- Closes the mouth of a wound rotor slot, so that wires can't escape or track to the steel tooth tips.
- Datum: rotor axis, slot centred on a radius.
- Slot liner: 35.2 mm long; the underside of its two lips lies at radius 10.17, where the room is 3.4 wide. The flanks close at 30° toward the axis.
- Gap between the lips: 1.4 mm.
- Goes in lengthwise from one end, after winding; resin then sets it.
- Load: at 15,600 rpm, 0.8 g of wire at about 8 mm radius presses outward with 17 N.
- Creepage from wires to tooth tips: at least 2.5 mm, at 230 V.
- 6,000,000 a year, twelve to a rotor.

A flat strip would cover the mouth but leave a short path round its edges. I fold it into a channel instead: the back lies under the liner's lips, and a 1.4 mm leg runs down each flank. Current would have to creep round the leg's end and back up to the mouth, which is 2.7 mm.

Polyester film, 0.2 mm thick, is enough for the load. The 17 N spread over 3.4 × 35.2 mm is 0.14 MPa, and across the 1.4 mm gap that bends the film to about 5 MPa.

The channel runs the liner's full 35.2 mm, so the wires are covered until they leave the slot. It lies 0.02 mm inside the liner, which leaves a film of room for the resin. Die cutting and two folds make it, with no mould.

The model, in build123d:

```python
"""Slot wedge. A channel of film. Its legs lie inside the liner, which gives 2.7 of creepage from the coils to the tooth tips."""

import math
from build123d import *

LAMINATIONS = 60
LAMINATION_T = 0.5
SLOTS = 12
TOOTH_W = 1.5
SLOT_ROOT = 0.65
SLOT_TOP = 10.4
FILM_T, FILM_BEND, LINER_PLAY, LINER_OVER, WEDGE_LEG = 0.2, 0.2, 0.03, 0.6, 1.4
INSULATOR_T = 2
RESIN = 0.02
STACK_L = LAMINATIONS * LAMINATION_T
LINER_L = STACK_L + 2 * (INSULATOR_T + LINER_OVER)
SLOT_PITCH = 360 / SLOTS
HALF_SLOT = math.radians(SLOT_PITCH / 2)
SLOT_ROOT_X = (TOOTH_W / 2 + SLOT_ROOT) / math.sin(HALF_SLOT)
WEDGE_INSET = LINER_PLAY + FILM_T + RESIN


def slot_room(inset, top):
    """One slot along +x between parallel teeth, so far inside the iron, from its round root up to x = top."""
    r = SLOT_ROOT - inset
    x, y = SLOT_ROOT_X - r * math.sin(HALF_SLOT), r * math.cos(HALF_SLOT)
    wide = y + (top - x) * math.tan(HALF_SLOT)
    with BuildSketch() as room:
        with BuildLine():
            Polyline((x, -y), (top, -wide), (top, wide), (x, y))
            ThreePointArc((x, y), (SLOT_ROOT_X - r, 0), (x, -y))
        make_face()
    return room.sketch


def folded_film(inset):
    """A closed loop of film, so far inside the slot's iron."""
    with BuildSketch() as film:
        add(slot_room(inset, SLOT_TOP - inset))
        fillet(film.vertices().group_by(Axis.X)[-1], FILM_BEND + FILM_T)
        with BuildSketch(mode=Mode.SUBTRACT) as room:
            add(slot_room(inset + FILM_T, SLOT_TOP - inset - FILM_T))
            fillet(room.vertices().group_by(Axis.X)[-1], FILM_BEND)
    return film.sketch


def flank(inset):
    """For a film so far inside the iron: the x where its outer flanks would meet, and the distance from there to its upper creases."""
    apex, sin = (TOOTH_W / 2 + inset) / math.sin(HALF_SLOT), math.sin(HALF_SLOT)
    return apex, (SLOT_TOP - inset - apex - (FILM_BEND + FILM_T) * (1 + sin)) / math.cos(HALF_SLOT)


def below_wedge(gap=0.0):
    """All that lies nearer to the slot's root than the ends of the wedge's legs."""
    apex, crease = flank(WEDGE_INSET)
    with BuildSketch() as root, Locations((apex, 0)):
        Circle(crease - WEDGE_LEG - gap)
    return root.sketch


with BuildPart() as wedge:
    with BuildSketch():
        add(folded_film(WEDGE_INSET))
        add(below_wedge(), mode=Mode.SUBTRACT)
    extrude(amount=LINER_L)

result = wedge.part
```
